A depth camera looks out through the front bumper of a cleaning robot. This part holds the camera and frames the opening.

Datum: the foremost point of the bumper's outer face, at the height of the opening's centre; x rearward.

- Bumper: 4 mm ABS skin, upright, curved in plan to a radius of 838 mm, with an opening of 112 × 36 mm.
- Camera: 90 × 25 × 25 mm with round ends, front face at x 2. Two M3 threads in its back, 45 mm apart.
- Its USB-C socket is in the left end, 9 mm ahead of the back. The plug is 12.4 × 6.5 mm.
- The view must stay clear, and the opening's cut edge must be hidden.
- Splashes and light knocks.
- 300 a year.

The part has to be a frame outside and a camera seat inside, with a curved face between. Injection moulding in ABS gives all that in one piece, and ABS bonds well to the bumper.

The flange is 122 × 46 mm and 2 mm thick. It follows the bumper's curve and covers the cut edge by 5 mm all round. From it a funnel narrows to the camera's face, widening outward so that the rim stays out of the view.

Behind it lies a pocket with 3 mm walls. It starts 0.9 mm wider than the camera on each side and tapers by 1°, so it leaves the tool and still guides the camera. Two 3.4 mm holes in its back take the M3 screws.

The plug enters sideways, which would need a slide in the tool. A 15 mm hole is drilled instead; the plug's diagonal is 14 mm.

The gap round the camera is 0.9 mm at its face and still 0.6 mm at the socket; left open, it would let water run back to the contacts. So a bead of neutral-cure silicone, which gives off no acid to corrode them, closes it at the face, 3 mm deep and all round. It is pressed in from the front once the camera is screwed in, and wiped flush with the camera's face to keep the view clear. It ends 5.5 mm ahead of the plug's hole. To change the camera, the bead is cut with a thin blade and laid anew.

CAD program (build123d, mm):

```python
"""Band bezel. x points rearward, -y to the robot's left, z up; the brief's datum lies at (-395, 0, 118)."""

import math
from build123d import *

WIDEST = (28, 304)
NOSE_TURNS, TAIL_TURNS = (8, 21, 53, 8), (38, 36, 16)
SIDE_R = 1295
PLAN = (WIDEST, (SIDE_R, 430, 170), (400, 185))
NOSE_X = -395
WALL, DRAFT = 3, 1  # of the injection mouldings
BAND_CAMERA_Z, BAND_WINDOW, BAND_SUNK, BEZEL_T = 118, (112, 36), 2, 2
CAMERA = (90, 25, 25)
CAMERA_PITCH = 45
CAMERA_SOCKET = 9
PLUG_HOLE = 15
Y = Vector(0, 1, 0)
Z = Vector(0, 0, 1)
SIDES = (1, -1)
CLEAR = {3: 3.4, 4: 4.5, 5: 5.5, 6: 6.6, 8: 9}


def sin(a):
    return math.sin(math.radians(a))


def cos(a):
    return math.cos(math.radians(a))


def tan(a):
    return math.tan(math.radians(a))


def rounded(points):
    """A face through corners (x, y) or (x, y, radius)."""
    corners, spans = [Vector(p[0], p[1]) for p in points], []
    for k, (p, c) in enumerate(zip(points, corners)):
        a, b = (corners[k - 1] - c).normalized(), (corners[(k + 1) % len(corners)] - c).normalized()
        r, half = p[2] if len(p) > 2 else 0, a.get_angle(b) / 2
        spans.append((c + a * r / tan(half), c + (a + b).normalized() * (r / sin(half) - r), c + b * r / tan(half)) if r else (c,))
    edges = []
    for span, after in zip(spans, spans[1:] + spans[:1]):
        if len(span) == 3:
            edges.append(Edge.make_three_point_arc(*span))
        if (after[0] - span[-1]).length > 1e-6:
            edges.append(Edge.make_line(span[-1], after[0]))
    return upward(Face(Wire(edges)))


def upward(face):
    return face if face.normal_at().Z > 0 else -face


def oblong(w, h, r=0, x=0, y=0):
    return rounded([(x + i * w / 2, y + j * h / 2, r) for i, j in ((1, 1), (-1, 1), (-1, -1), (1, -1))])


def pad(face, z0, z1, plane=Plane.XY, mode=Mode.ADD):
    """Extrudes a sketch on that plane from z0 to z1."""
    extrude(plane.offset(z0) * face, z1 - z0, dir=plane.z_dir, mode=mode)


def tapered(face, z0, z1, plane=Plane.XY, mode=Mode.ADD, draft=DRAFT):
    """Extrudes a sketch from z0, narrowing toward z1."""
    prism = Solid.extrude(face, Z * (z1 - z0))
    walls = [f for f in prism.faces() if abs(f.normal_at().Z) < 0.5]
    add(plane.offset(z0) * prism.draft(walls, Plane.XY, math.copysign(draft, z1 - z0)), mode=mode)


def pocket(face, z0, z1, plane=Plane.XY):
    pad(face, z0, z1, plane, Mode.SUBTRACT)


def pegs(points, d, z0, z1, plane=Plane.XY, mode=Mode.ADD):
    add([Solid.make_cylinder(d / 2, z1 - z0, Plane(plane.from_local_coords((*p, z0)), plane.x_dir, plane.z_dir)) for p in points], mode=mode)


def holes(points, d, z0, z1, plane=Plane.XY):
    pegs(points, d, z0, z1, plane, Mode.SUBTRACT)


def bore(at, along, d, depth):
    holes([(0, 0)], d, -3, depth, Plane(origin=at, z_dir=along))


def plan_arcs(plan, inset=0):
    """Half a plan from nose to tail, as three points of each arc."""
    halves = []
    for way, radii, turns in ((-1, plan[1], NOSE_TURNS), (1, plan[2], TAIL_TURNS)):
        (x, y), a, arcs = plan[0], 0, []
        for r, turn in zip((*radii, None), turns):
            r = r or y / cos(a)
            cx, cy, b = x - way * r * sin(a), y - r * cos(a), a + turn
            arcs.append([(cx + way * (r - inset) * sin(t), cy + (r - inset) * cos(t)) for t in (a, (a + b) / 2, b)])
            x, y, a = cx + way * r * sin(b), cy + r * cos(b), b
        halves.append(arcs)
    return [arc[::-1] for arc in halves[0][::-1]] + halves[1]


def mirrored(arcs):
    return [[(x, -y) for x, y in arc[::-1]] for arc in arcs[::-1]]


def chain(spans):
    """A face bounded by lines (two points) and arcs (three)."""
    return upward(Face(Wire([Edge.make_three_point_arc(*s) if len(s) == 3 else Edge.make_line(*s) for s in spans])))


def outline(plan, inset=0):
    nose, *side, tail = plan_arcs(plan, inset)
    return chain([[(nose[2][0], -nose[2][1]), nose[0], nose[2]], *side, [tail[0], tail[2], (tail[0][0], -tail[0][1])], *mirrored(side)])


def camera_outline(grow=0, z=0):
    return oblong(CAMERA[0] + 2 * grow, CAMERA[1] + 2 * grow, 11 + grow, 0, z)


def camera_holes(z, x0, x1):
    """For a depth camera's two screws."""
    holes([(s * CAMERA_PITCH / 2, z) for s in SIDES], CLEAR[3], x0, x1, Plane.YZ)


def camera_socket(back, z, way=-1):
    """Where the lead of a camera that looks that way along x is plugged in."""
    return Vector(back + way * CAMERA_SOCKET, -CAMERA[0] / 2, z)


def plug_hole(back, z):
    """Through the end of a camera's seat."""
    bore(camera_socket(back, z), -Y, PLUG_HOLE, WALL + 3)


BAND_BACK = NOSE_X + BAND_SUNK + CAMERA[2]


def funnel(wall=0):
    """The hollow from the bumper's opening to the back of the camera's seat; with a wall, its outer form."""
    rim, face = (0.3, NOSE_X + BAND_SUNK + wall) if wall else (-2.5, NOSE_X + BAND_SUNK)
    seat = camera_outline(0.9 + wall, BAND_CAMERA_Z)  # silicone closes the gap at the camera's face
    with BuildPart() as p:
        loft([Plane.YZ.offset(NOSE_X - 3) * oblong(BAND_WINDOW[0] + 2 * rim, BAND_WINDOW[1] + 2 * rim, 11 + rim, 0, BAND_CAMERA_Z), Plane.YZ.offset(face) * seat], ruled=True)
        tapered(seat, face, face + CAMERA[2], Plane.YZ)
    return p.part


def bezel(window, z, hollow):
    """A flange on the nose, and a wall round that hollow."""
    with BuildPart() as p:
        pad(oblong(window[0] + 10, window[1] + 10, 10, 0, z), NOSE_X - 5, NOSE_X + 6, Plane.YZ)
        pocket(outline(PLAN), 0, 600)
        add(hollow(WALL))
        pad(outline(PLAN, -BEZEL_T), 0, 600, mode=Mode.INTERSECT)
        add(hollow(), mode=Mode.SUBTRACT)
    return p.part


drilled = True

with BuildPart() as p:
    add(bezel(BAND_WINDOW, BAND_CAMERA_Z, funnel))
    camera_holes(BAND_CAMERA_Z, BAND_BACK - 1, BAND_BACK + WALL)
    if drilled:
        plug_hole(BAND_BACK, BAND_CAMERA_Z)

result = p.part
```
